A floor robot detects stairs by shining infrared light down and looking for the echo. Sender and receiver sit side by side in an opaque housing, each behind its own window; this is that window, the same for both, 300,000 a year.

It is glued into a recess 7.15 × 5.75 mm and 1.2 mm deep, with a round hole 4.8 mm across through the middle of its floor. The board with the light source or receiver lies 6.4 mm behind the recess floor, and its eye is 1.1 mm off the window's centre, away from the partner. The two windows are 9.8 mm apart, and their beams should meet on the floor, 20.8 mm from the housing's outer face. Expect dust, damp and wiping.

The window has to close the recess and also bend the light, so I put both in one polycarbonate moulding, tinted dark but clear to infrared. The pane is 7 × 5.6 × 1.2 mm and ends flush, leaving no edge to hold dust.

A flat pane would let the light spread. On the back I add a lens 4.6 mm across, which enters the 4.8 mm hole, with a 3 mm radius. Its focal length is about 3 / (1.57 − 1) = 5.3 mm, close to the distance of the eye. The eye's 1.1 mm offset over roughly 5 mm tilts the beam 12°, which carries it the needed 4.9 mm sideways by the time it reaches the floor.

The lens is centred, so one piece serves both sides. The cavity is polished and the gate sits on the pane's edge, outside the light.

The model, in FreeCAD:

```python
"""Cliff window. An infrared-clear pane with a lens on its back."""

import FreeCAD as App
import Part
from FreeCAD import Vector
from math import acos, degrees

CLIFF_PANE = (7, 5.6, 1.2)
CLIFF_LENS = (4.6, 3)


def centred(w, h, depth, r):
    """A block on z = 0, centred in x and y, with its upright edges rounded."""
    block = Part.makeBox(w, h, depth, Vector(-w / 2, -h / 2, 0))
    upright = [e for e in block.Edges if abs(e.CenterOfMass.z - depth / 2) < 1e-6]
    return block.makeFillet(r, upright)


half, r = CLIFF_LENS[0] / 2, CLIFF_LENS[1]
centre, reach = Vector(0, 0, (r * r - half * half) ** 0.5), degrees(acos(half / r))
pane = centred(*CLIFF_PANE, 0.5)
dome = Part.makeSphere(r, centre, Vector(0, 0, 1), -90, -reach, 360)

result = pane.fuse(dome).removeSplitter()
Part.show(result)
```
